We need the lower wall strip of a folding vial divider, 1.2 million a year. It stands on the floor of a box 126.6 mm square inside. Measure from the floor and from mid-length.

Six upright card strips, 1 mm thick within 5% and 28 mm high, cross it at ±8.9, ±26.7 and ±44.5 mm. They come down from above and must end flush with it, top and bottom. Their own slots straddle it up to a ledge at 14.2 mm, and run on to 20 mm over part of their width. They grip it by bending it 0.3 mm between heights of 0.5 and 13.8 mm, so it needs no grip of its own.

Each crossing turns 80 degrees either way. The top edge takes 5 N. Expect frost and -196 °C. Assemblers must tell this strip from the crossing ones and see which way it faces. The shop cuts no opening under 1.3 mm, and widths vary by 0.2 mm.

This strip has to be bent and twisted and spring back, and 1.2 million are needed a year, so it is 1 mm white card, sized against water and die cut in one stroke. The grip strains it 6 x 0.3 x 1 / 13.3² = 1.0%; card recovers from about 1.2%.

It is 28 mm high to match its neighbours and 123.4 mm long, 3.2 mm less than the box. Six straight slots open upward. At 1.3 mm they clear the thickest board in the narrowest cut, and their 2 mm mouths guide the crossing strips in.

Each slot has a ledge 13.8 mm above the floor, 0.4 mm below its neighbour's, so the floor sets the edges flush. Beside the ledge the slot runs on down to 8 mm. That puts 12 mm between the two slot roots, over which the card can twist as the grid folds.

A 2.4 mm hole 4 mm to one side of each crossing marks the strip and shows its facing.

The model, in CadQuery:

```python
"""Pierced strip. Lower strip: its slots open upward, with a hole beside each."""

import cadquery as cq

LENGTH = 123.4  # the strip ends fit inside a 133 x 133 x 52 cryobox
HEIGHT = 28
BOARD = 1
STRIPS = 6  # in each set
PITCH = 17.8  # each cell takes one 2 ml cryovial: body 12.4, cap to 13.5
SLOT = BOARD + 0.3  # play for the cut (0.2) and the board (5%)
LEAD_IN = 0.5  # the mouth is so much wider than the board on each side
MOUTH = BOARD + 2 * LEAD_IN
SEAT_DEPTH = HEIGHT / 2 + 0.2  # a ledge in each slot: the two meet within 0.4 of flush
SLOT_DEPTH = 20  # runs on beside the ledge, so that the card twists over 12 mm as the grid folds
HOLE = 2.4
HOLE_OFFSET = 4  # from the middle of its crossing
HOLE_HEIGHT = 17
STATIONS = [(i - (STRIPS - 1) / 2) * PITCH for i in range(STRIPS)]


def slot_cutter():
    """One slot, from its mouth at the origin along -z."""
    right = SLOT / 2
    left = right - SLOT
    reach = HEIGHT - SEAT_DEPTH  # of the crossing strip's ledge
    relief = SLOT_DEPTH - reach + SLOT
    slot = (
        cq.Workplane("XZ")
        .polyline(
            [
                (left, -SEAT_DEPTH),
                (left, -LEAD_IN),
                (-MOUTH / 2, 0),
                (MOUTH / 2, 0),
                (right, -LEAD_IN),
                (right, -SEAT_DEPTH),
            ]
        )
        .close()
        .extrude(BOARD, both=True)
    )
    return slot.union(
        cq.Workplane("XZ")
        .pushPoints([(-SLOT / 2, relief / 2 - SLOT_DEPTH)])
        .slot2D(relief, SLOT, 90)
        .extrude(BOARD, both=True)
    )


slot = slot_cutter()
strip = (
    cq.Workplane("XZ")
    .moveTo(0, HEIGHT / 2)
    .rect(LENGTH, HEIGHT)
    .pushPoints([(x + HOLE_OFFSET, HOLE_HEIGHT) for x in STATIONS])
    .circle(HOLE / 2)
    .extrude(BOARD / 2, both=True)
)
for x in STATIONS:  # slots from the top edge
    strip = strip.cut(slot.translate((x, 0, HEIGHT)))

result = strip
```
